This part holds a short dipole antenna at the top of a drone's mast and keeps rain off it, without disturbing signals from 108 to 336 MHz. Heights count from the mast's upper end: the mast is 16 mm in diameter, with a notch 2.05 mm wide and 4 mm deep on the side under one arm of the antenna, which it aims; the transformer, 36 x 14 x 16 mm, stands in the middle from 1 mm up; two brass tubes of 6 mm run outward from it at 9 mm, from 12 to 120 mm either side of the axis. A 2.5 mm cable drops from the transformer into the mast, and everything goes in from above before a lid is bonded on. Fifty a year, light, and strong enough for wind and handling.

Metal or carbon would upset the dipole, so the bar is nylon. Sintered PA12 gives trough, mast socket and saddles in one piece, which suits 50 a year.

The trough is 250 mm long and 20 wide with 2 mm walls. That leaves 3 mm beyond the tubes' ends and 1 mm on each side of the transformer. Each brass tube lies in two half-round saddles, at 60 and 110 mm from the middle, so it drops in from above and can't sag on its solder joint.

Underneath, a socket 17 mm deep takes the mast, with 0.1 mm all round for adhesive. Its flanks spread from 20 to 56 mm where they meet the bar, because wind and knocks on the long arms bend it there. A 1.8 mm rib in the socket enters the mast's notch and aims the dipole. Sintering holds no better than about 0.2 mm, so a 2 mm rib, with only 0.05 mm of play, could come out 0.15 mm too thick for the notch. At 1.8 mm the thickest rib is 2.0 mm and still slides in. The thinnest, 1.6 mm, in a socket sintered 0.2 mm too wide, lets the bar turn about 3° either way before the adhesive sets, which takes less than 0.2% off the signal of a dipole that faces the station. The cable passes through a 10 mm hole in the floor.

The part in build123d (millimetres):

```python
"""Crossbar. Heights count from the ground under the drone: the mast's upper end is at z = 779."""

from build123d import *

WALL = 2
KEY = (2, 4)
NOTCH = (2.05, 4)
GLUE = 0.2
MAST_D = 16
MAST_SPAN = (480, 779)
COUPLING_BORE = 9
CROSSBAR, CROSSBAR_Z, CROSSBAR_TEE = (250, 20, 25), 778, [(10, 762), (22, 769), (28, 778.5)]
BALUN = (36, 14, 16)
ELEMENT_D = 6
ELEMENT_X = (12, 120)
ADD = Mode.ADD
CUT = Mode.SUBTRACT
UP = (0, 0, 1)
DOWN = (0, 0, -1)
AFT = (0, 1, 0)
OUT = (1, 0, 0)


def whole(half):
    """A symmetric outline from its half at positive x."""
    return [*half, *[(-p[0], *p[1:]) for p in reversed(half)]]


def outline(points, r=0):
    """A sketch of a polygon; a third number on a point is that corner's own radius."""
    turning = sum(a[0] * b[1] - b[0] * a[1] for a, b in zip(points, [*points[1:], points[0]]))
    with BuildSketch() as sketch:
        Polygon(*[p[:2] for p in points][::1 if turning > 0 else -1], align=None)
        for p in points:
            if radius := p[2] if len(p) > 2 else r:
                fillet(sketch.vertices().sort_by_distance((*p[:2], 0))[0], radius)
    return sketch.sketch


def prism(points, span, along="z", r=0, mode=ADD):
    """Extrudes an outline: (x, y) points along z, (y, z) along x, (x, z) along y."""
    plane, way = {"x": (Plane.YZ, OUT), "y": (Plane.XZ, AFT), "z": (Plane.XY, UP)}[along]
    extrude(Pos(Vector(way) * min(span)) * (plane * outline(points, r)), max(span) - min(span), dir=way, mode=mode)


def corners(u, v):
    return [(u[0], v[0]), (u[1], v[0]), (u[1], v[1]), (u[0], v[1])]


def block(x, y, z, r=0, along="z", mode=ADD):
    """Extrudes a rectangle between three spans; r rounds the edges that run along one axis."""
    u, v, span = {"x": (y, z, x), "y": (x, z, y), "z": (x, y, z)}[along]
    prism(corners(u, v), span, along, r, mode)


def about(width, middle=0):
    return middle - width / 2, middle + width / 2


def boss(at, way, d, length, mode=ADD):
    """Extrudes a circle from each point along a way."""
    points = at if isinstance(at, list) else [at]
    with Locations(*[Plane(p, z_dir=way) for p in points]):
        Cylinder(d / 2, length, align=(Align.CENTER, Align.CENTER, Align.MIN), mode=mode)


def hole(at, way, d, depth):
    boss(at, way, d, depth, CUT)


ELEMENT_Z = CROSSBAR_Z + WALL + BALUN[2] / 2

length, depth, height = CROSSBAR
with BuildPart() as bar:
    block(about(length), about(depth), (CROSSBAR_Z, CROSSBAR_Z + height - WALL), 2)
    prism(whole(CROSSBAR_TEE), about(depth), "y")
    block(about(length - 2 * WALL), about(depth - 2 * WALL), (CROSSBAR_Z + WALL, CROSSBAR_Z + height), 1, mode=CUT)
    for x in (-110, -60, 60, 110):
        block(about(4, x), about(depth - WALL), (CROSSBAR_Z + 1, ELEMENT_Z))  # saddles for the elements
    hole((-ELEMENT_X[1], 0, ELEMENT_Z), OUT, ELEMENT_D + GLUE, 2 * ELEMENT_X[1])
    hole((0, 0, MAST_SPAN[1]), DOWN, MAST_D + GLUE, 20)
    block((MAST_D / 2 - 1.5, MAST_D / 2 + 1), about(KEY[0] - GLUE), (MAST_SPAN[1] - NOTCH[1] + 0.5, MAST_SPAN[1]))  # clocks the mast; thin enough to enter the notch when sintered 0.2 too thick
    hole((0, 0, MAST_SPAN[1]), UP, COUPLING_BORE + 1, WALL)

result = bar.part
```
